A stopper for the filling hole of a small water tank, 100,000 a year. The hole is 14 mm in a flat plastic plate 2 mm thick, with open space below it. Above the plate there is 2.7 mm of room once the tank is in its machine.

Owners pull it out with wet fingers before every filling, and it should not need a tool or a thread. A pump draws up to 3 ml of water a minute from the closed tank, so air has to get in at the same rate. The water may be warm and may hold a little cleaner.

Soft silicone seals on a moulded hole without a separate ring, and warm water doesn't harm it. It is compression moulded, and the bead simply strips out of the tool.

The neck is 14.6 mm across, so the 14 mm hole squeezes it by 0.3 mm all round. Below the plate a bead of 15.6 mm snaps out and holds the plug. A taper under the bead leads it in. The neck is a hollow skirt 2 mm thick, which lets it fold inward as it passes.

The cap is 20 mm wide and only 1.3 mm high, within the 2.7 mm of room. A tab 8 mm wide reaches 6 mm past its edge for the fingers. A tab flat on the plate would leave no gap under it, and wet fingers couldn't get hold of it. So it slopes up from the cap until the underside of its tip is 0.9 mm above the plate; at 1.3 mm thick its top is then 2.2 mm up, still within the room.

A 1.3 mm hole in the middle lets air in as the pump draws. It can also let drops out if a full tank is turned over.

CAD program (OpenSCAD, mm):

```openscad
// Tank plug.

$fn = 96;

eps = 0.01;

plate = 1.3;   // thickness of the cap and the tab
vent_d = 1.3;

module rect(x0, x1, y0, y1, r) {
    translate([x0, y0])
        offset(r = r) offset(delta = -r)
            square([x1 - x0, y1 - y0]);
}

module plug() {
    rotate_extrude()
        polygon([
            [0, plate], [10, plate], [10, 0], [7.3, 0], [7.3, -2],
            [7.8, -2.4], [6.6, -4.5], [5.3, -4.5], [5.3, 0], [0, 0]
        ]);
}

// The tab slopes up, so that a finger gets under its tip
module tab() {
    intersection() {
        rotate([90, 0, 0])
            linear_extrude(10, center = true)
                polygon([
                    [8, 0], [9, 0], [16, 0.9],
                    [16, 0.9 + plate], [9, plate], [8, plate]
                ]);
        translate([0, 0, -1])
            linear_extrude(4)
                rect(8, 16, -4, 4, 2);
    }
}

difference() {
    union() {
        plug();
        tab();
    }
    // vent
    translate([0, 0, -eps])
        cylinder(d = vent_d, h = plate + 2 * eps);
}
```
